This part joins a robot's arm to its frame at the shoulder.

Datum: the shoulder's level axis, at the outer face of the frame's flange; x fore and aft, y up. The flange is 6 mm steel with M6 threads at (±14, ±31), two 6.05 mm dowel holes at (0, ±17) and a cable hole of 10 mm at (−33, 0). The arm's clamp block, 48 mm in x and 50 in y, seats 20 mm further out. It has M6 threads 18 mm deep at (±17.7, ±17.7) and matching dowel holes 11 mm deep. The dowels are 6 × 35.

The block must go on at the bench, and the pair then be fitted from outside. A torso shell with an 86 mm opening surrounds the joint.

A guest leaning on a corner of the tray twists one shoulder with up to 113 N m about the axis. 400 a year.

Two screw patterns and a pair of dowels have to share one spacer. I turn it from 6061-T6 bar, 84 mm across and 20 mm thick, which clears the torso's opening by 1 mm all round. The holes are drilled from each side.

The block's four screws enter from the inner face, and the flange's four from the outer. The latter lie 31 mm above and below the axis, just outside the 50 mm block, so a key still reaches them. All heads sink into counterbores 11 mm wide and 6.5 deep, which leaves 13.5 mm under each.

The dowels take the twist: 113 / 0.034 = 3.3 kN each, 118 MPa in shear. Their holes are reamed to 5.98 mm for a press fit. With 5 mm of pin in the flange and 20 in the disc, 10 mm is left for the block.

A 10 mm hole lets the cable through. Sharp edges there could cut the cable's sheath, so both ends of the hole have 0.5 mm chamfers, like the rim's two edges.

The part in build123d (millimetres):

```python
"""Shoulder disc. The block is screwed to it on the bench, from z = 0. That side then goes onto the frame's flange, with screws from outside."""

import math
from build123d import *

DISC_D = 84
DISC_T = 20
FLANGE_GRID = (28, 62)
BLOCK_PCD = 50
COUNTERBORE = (11, 6.5)
CABLE_WAY = (-33, 0)
DOWEL_D = 6
DOWEL_PITCH = 34
CABLE_HOLE = 10
LOW = (Align.CENTER, Align.CENTER, Align.MIN)
UP = Vector(0, 0, 1)
DOWN = Vector(0, 0, -1)
LEFT = Vector(1, 0, 0)
CLEAR = {3: 3.4, 4: 4.5, 5: 5.5, 6: 6.6, 8: 9}


def sin(degrees):
    return math.sin(math.radians(degrees))


def cos(degrees):
    return math.cos(math.radians(degrees))


def grid(size, x=0, y=0):
    """The four corners of a rectangle about x, y."""
    return [(x + i * size[0] / 2, y + j * size[1] / 2) for i in (-1, 1) for j in (-1, 1)]


def circle_of(diameter, count, start=0):
    return [(diameter / 2 * cos(start + 360 * k / count), diameter / 2 * sin(start + 360 * k / count)) for k in range(count)]


def at(point, z_dir=UP, x_dir=None):
    """A place whose z points along z_dir."""
    z_dir = Vector(z_dir).normalized()
    return Location(Plane(point, x_dir or (LEFT if abs(z_dir.Z) > 0.99 else UP.cross(z_dir)), z_dir))


FLANGE_SCREWS, BLOCK_SCREWS, DOWELS = grid(FLANGE_GRID), circle_of(BLOCK_PCD, 4, 45), circle_of(DOWEL_PITCH, 2, 90)
DOWEL_PRESS = DOWEL_D - 0.02

with BuildPart() as disc:
    Cylinder(DISC_D / 2, DISC_T, align=LOW)
    chamfer(disc.edges().filter_by(GeomType.CIRCLE), 0.5)
    with Locations(*[at((x, y, DISC_T)) for x, y in FLANGE_SCREWS], *[at((x, y, 0), DOWN) for x, y in BLOCK_SCREWS]):
        CounterBoreHole(CLEAR[6] / 2, COUNTERBORE[0] / 2, COUNTERBORE[1])
    with Locations(*DOWELS):
        Hole(DOWEL_PRESS / 2)
    with Locations(at((*CABLE_WAY, DISC_T)), at((*CABLE_WAY, 0), DOWN)):  # chamfered at both ends, to spare the cable's sheath
        CounterSinkHole(CABLE_HOLE / 2, CABLE_HOLE / 2 + 0.5, counter_sink_angle=90)

result = disc.part
```
